In the gearbox of a hand exerciser, this gear turns an 8 mm shaft with up to 5.8 N m, back and forth over 110°, and must also end that stroke 1° beyond either limit. Its room along the shaft is 13.3 mm, from the inner ring of a ball bearing (10.6 mm across, the datum) to a thrust washer. The pinion has 13 teeth of module 0.7, shifted by +0.3; they lie from 7.7 to 14.7 mm and its axis is 17.85 mm away. A 2.5 mm spring pin crosses the shaft at 4 mm. A fixed 4 mm pin runs parallel to the shaft, 11.6 mm from its axis, through the whole space. It stands across the shaft from the pinion, 178° round from it. Seen from the washer, over the stroke it lies between 50.5° clockwise and 60° anticlockwise of the side from which the spring pin is driven in. The annual quantity is 500.

The centre distance calls for 38 teeth, shifted by −0.3 to suit the pinion. The gear is turned, hobbed and case-hardened from 16MnCr5, and its 8.02 mm bore is ground afterwards.

It turns through less than a third of a circle, so many teeth never mesh. I cut them away over about 133°, down to 7 mm radius, and let the fixed pin stand in that gap. The gap equals the stroke, 1° at each end and the width of the pin. Its two ends are the hard stops, with 3.2 mm radii at the floor against cracking.

The toothed rim is 5 mm wide and lies at the washer end, opposite the pinion. A 12 mm hub carries the cross pin, which sees 5.8 N m / 8 mm = 725 N at each side of the shaft. A collar of 10 mm touches only the bearing's inner ring. The total length of 13.2 mm leaves 0.1 mm of end play. Five holes lighten the web.

CAD program (CadQuery, mm):

```python
"""Output gear. z = 0 is the collar's end, and z runs from the bearing to the washer.

Names that end in _Y count from a point 43 mm before the bearing's inner ring; the gear is drawn in the middle of its end play, 0.05 mm off that ring."""

import math
import cadquery as cq

MODULE, BACKLASH, SHIFT = 0.7, 0.025, 0.3
Z_OUTPUT = 38
WEB_ANGLES, WEB_PCD, WEB_HOLE_D = range(101, 270, 42), 17.6, 3.8
GAP_ENDS, GAP_FLOOR, GAP_CORNER = (-6.5, 7.5), 7, 3.2  # the output gear's gap for the stop pin; its ends in teeth
SHAFT_D = 8
LEAD_IN = 0.3
ROOT_R = 0.6
PLATE_Y = 36.5
PLATE_T = 6.5
CHAMBER = 15
FRAME_Y = PLATE_Y + PLATE_T + CHAMBER
FRAME_BOSS = (15, 1.2)
THRUST = (14, 0.5)
CROSS_PIN_Y = 47
CROSS_PIN_D = 2.5
OUTPUT_FACE, OUTPUT_HUB, OUTPUT_COLLAR, END_PLAY = 5, 12, (10, 0.5), 0.1


def polar(radius, angle):
    return radius * math.cos(math.radians(angle)), radius * math.sin(math.radians(angle))


def tan(angle):
    return math.tan(math.radians(angle))


def teeth(count, shift=0, backlash=BACKLASH):
    """Outline of a 20 degree involute spur gear, with a tooth on +x."""
    pitch = count * MODULE / 2
    base, tip, root = pitch * math.cos(math.radians(20)), pitch + (1 + shift) * MODULE, pitch - (1.25 - shift) * MODULE
    involute = lambda r: math.sqrt((r / base) ** 2 - 1) - math.acos(base / r)
    thick = MODULE * (math.pi / 2 + 2 * shift * tan(20)) - backlash
    half = lambda r: math.degrees(thick / 2 / pitch + involute(pitch) - involute(max(r, base)))
    foot, step = max(base, root), 360 / count
    middle = (foot + tip) / 2
    outline = cq.Workplane("XY").moveTo(*polar(root, -half(root)))
    for k in range(count):
        at = k * step
        if foot > root:
            outline = outline.lineTo(*polar(foot, at - half(foot)))
        outline = (
            outline.threePointArc(polar(middle, at - half(middle)), polar(tip, at - half(tip)))
            .threePointArc(polar(tip, at), polar(tip, at + half(tip)))
            .threePointArc(polar(middle, at + half(middle)), polar(foot, at + half(foot)))
        )
        if foot > root:
            outline = outline.lineTo(*polar(root, at + half(root)))
        outline = outline.threePointArc(polar(root, at + step / 2), polar(root, at + step - half(root)))
    return outline.close()


OUTPUT_Y, OUTPUT_L = FRAME_Y - CHAMBER + END_PLAY / 2, CHAMBER - FRAME_BOSS[1] - THRUST[1] - END_PLAY
OUTPUT_TEETH_Z, OUTPUT_BORE = OUTPUT_L - OUTPUT_FACE, SHAFT_D + 0.02


def stop_gap():
    """The stretch of the output gear that never meshes. The stop pin stands in it, and its ends are the hard stops, 1 degree beyond the stroke."""
    first, last = (end * 360 / Z_OUTPUT for end in GAP_ENDS)
    return (
        cq.Workplane("XY")
        .polyline([(0, 0), *(polar(Z_OUTPUT, angle) for angle in (first, 0, last))])
        .close()
        .extrude(OUTPUT_L)
        .cut(cq.Workplane("XY").circle(GAP_FLOOR).extrude(OUTPUT_L))
        .edges("|Z")
        .filter(lambda e: 1 < abs(e.Center().y) < GAP_FLOOR)
        .fillet(GAP_CORNER)
    )


collar, step, hub = OUTPUT_COLLAR[0] / 2, OUTPUT_COLLAR[1], OUTPUT_HUB / 2
gear = (
    cq.Workplane("XY")
    .circle(collar)
    .extrude(step)
    .faces(">Z")
    .workplane()
    .circle(hub)
    .extrude(OUTPUT_L - step)
    .union(teeth(Z_OUTPUT, -SHIFT).extrude(OUTPUT_FACE).translate((0, 0, OUTPUT_TEETH_Z)))
    .edges(cq.selectors.NearestToPointSelector((0, 0, OUTPUT_TEETH_Z)))
    .fillet(ROOT_R)
    .cut(stop_gap())
)
gear = (
    gear.copyWorkplane(cq.Workplane("XY", origin=(0, 0, OUTPUT_L)))
    .pushPoints([(0, 0)])
    .cskHole(OUTPUT_BORE, OUTPUT_BORE + 2 * LEAD_IN, 90)
    .pushPoints([polar(WEB_PCD / 2, angle) for angle in WEB_ANGLES])
    .hole(WEB_HOLE_D)
)
gear = (
    gear.copyWorkplane(cq.Workplane("YZ", origin=(hub, 0, 0)))
    .pushPoints([(0, CROSS_PIN_Y - OUTPUT_Y)])
    .cskHole(CROSS_PIN_D, CROSS_PIN_D + 4 * LEAD_IN, 90)
)

result = gear
```
